Drivers read a car charger's state from a light bar and hold their card against its front. We need the facing that covers both: it should hide the bar while it is dark and let it show when lit.

It goes on a flat plastic face, 145 x 229 mm. From the middle of that face:

- Light bar: 80 x 4 mm, centred 65 mm up, its front level with the face.
- Card reader: on a board centred 71 mm up, 13.5 mm behind the face.
- Connector holster: round bezel, 116.5 mm across, centred 37 mm down, standing 0.5 mm above the face.
- Outer cover: its window, 146 x 230 mm, surrounds the face and also stands 0.5 mm above it at top and bottom, and 2.5 mm above it at the sides.

Nothing may stand proud of bezel or cover. Outdoors, sun and rain, -25 to +40 °C. Quantity: 50,000 a year, one per charger.

With only 0.5 mm of height to fill, this is a film and not a moulding: smoked polycarbonate, UV-stabilised so that the sun does not yellow it or make it brittle, self-adhesive, die cut from sheet. The 0.5 mm includes the adhesive: 0.375 mm of polycarbonate and at most 0.125 mm of adhesive. It ends flush with the bezel and with the cover above and below it, and 2 mm under the cover at the sides.

The film runs unbroken over the light bar. Its dark tint hides the bar until it is lit, and there is no window edge for water to enter. Being plastic, it also lets the card reader's field through, which a metal facing would block.

The outline matches the face at 145 x 229 mm and so leaves 0.5 mm to the cover's window all round. The only hole is 117.7 mm across, 0.6 mm clear of the bezel on every side, so a film stuck on slightly off centre still lets the holster in. Beside the hole, 13.6 mm of film remains on each side to hold it down.

The model, in FreeCAD:

```python
"""Front panel. A smoked film over the light bar and the card reader."""

import FreeCAD as App
import Part
from FreeCAD import Vector

BAND_X = 73
PANEL_H = 230
PANEL_Y = 257
PANEL_GAP = 0.5
FILM = 0.5
HOLSTER_Y = 220
BEZEL_D = 116.5


def bore(shape, spots, d, z0, z1):
    tools = [Part.makeCylinder(d / 2, abs(z1 - z0), Vector(x, y, min(z0, z1))) for x, y in spots]
    return shape.cut(tools)


def oblong(w, h, r, depth, x=0, y=0):
    box = Part.makeBox(w, h, depth, Vector(x - w / 2, y - h / 2, 0))
    corners = [e for e in box.Edges if e.BoundBox.ZLength > depth / 2]
    return box.makeFillet(r, corners)


p = oblong(2 * (BAND_X - PANEL_GAP), PANEL_H - 2 * PANEL_GAP, 1.5, FILM)
p = bore(p, [(0, HOLSTER_Y - PANEL_Y)], BEZEL_D + 1.2, 0, FILM)

result = p
Part.show(result)
```
